A pool cleaner's charge socket needs a cover that keeps dirt and pool water off its pins and can't get lost. The socket stands in the floor of a well. From that floor it has a 15 mm flange, 2 mm high, and then a 12 mm round nose that ends 8.5 mm up. A 3 mm hole for a tether goes through the 2.5 mm floor, 22 mm from the socket's axis. The well reaches 26 mm from that axis towards the tether and away from it, but only 13 mm to the sides. It is 17 mm deep along one side; the hull curves down across it, which leaves 15 mm at the socket's axis and only 7 mm along the other side. The owner takes the cover off with wet fingers before each charge. It sees sun and chlorine. Yearly need: 20,000.

The cover has to seal on a plain round nose, stay attached and come off with two wet fingers. One piece of pressed EPDM does all three.

Its bore is 11.4 mm on the 12 mm nose, so the rubber is stretched by 5% and grips without a thread. The mouth opens to 12 mm to find the nose, and the skirt lands on the socket's flange. Outside, a 16 mm neck widens to an 18.6 mm head, a ledge for the fingertips. Along the well there are 17 mm of room on each side of the head. Its top, 11.8 mm above the floor, stays 5 mm below the rim on the deep side, but stands 5 mm above it on the shallow one, where the head's edge comes about 1.5 mm out of the hull's curve.

A strap 4 mm wide and 1.2 mm thick leads to a plug with a 3 mm shank and a 4.2 mm head, which is pulled through the tether hole by a tail 2.4 mm thick and 15 mm long. A cone with a bare 1.6 mm tip would give nothing to pull on: it jams when the tip is 0.9 mm into the hole, and the floor is 2.5 mm thick. The tail stands out 13 mm below the floor before the cone jams, and is cut off after fitting. Head and plug are undercuts, but the soft rubber strips out of the mould.

The part in CadQuery (millimetres):

```python
"""Socket cap. Pinched by its head; a strap and a plug tether it in the well."""

import cadquery as cq

SKIN = 2.5
TETHER = 22


def turned(points):
    """A profile (r, z), revolved about z."""
    return cq.Workplane("XZ").polyline(points).close().revolve(360, (0, 0), (0, 1))


def rubber_plug(x, y, wall):
    """Pulled through a wall from below by its tail, which is cut off after fitting; the cap turns it over, so that it goes down through the well's floor."""
    return turned([(0, 0), (1.5, 0), (1.5, wall), (2.1, wall), (2.1, wall + 0.5), (1.2, wall + 1.7), (1.2, wall + 16.7), (0, wall + 16.7)]).translate((x, y, 0))


cap = turned([(6, 2), (8, 2), (8, 8), (9.3, 9.3), (9.3, 11), (8.5, 11.8), (0, 11.8), (0, 9.3), (5.7, 9.3), (5.7, 2.6)])
strap = (
    cq.Workplane("XY", origin=(0, 7, 2))
    .box(4, TETHER - 7, 1.2, centered=(True, False, False))
    .union(cq.Workplane("XY", origin=(0, TETHER, 0)).circle(2.5).extrude(3.2))
)
plug = rubber_plug(0, TETHER, SKIN).rotate((0, 0, 0), (0, 1, 0), 180)

result = cap.union(strap).union(plug)
```
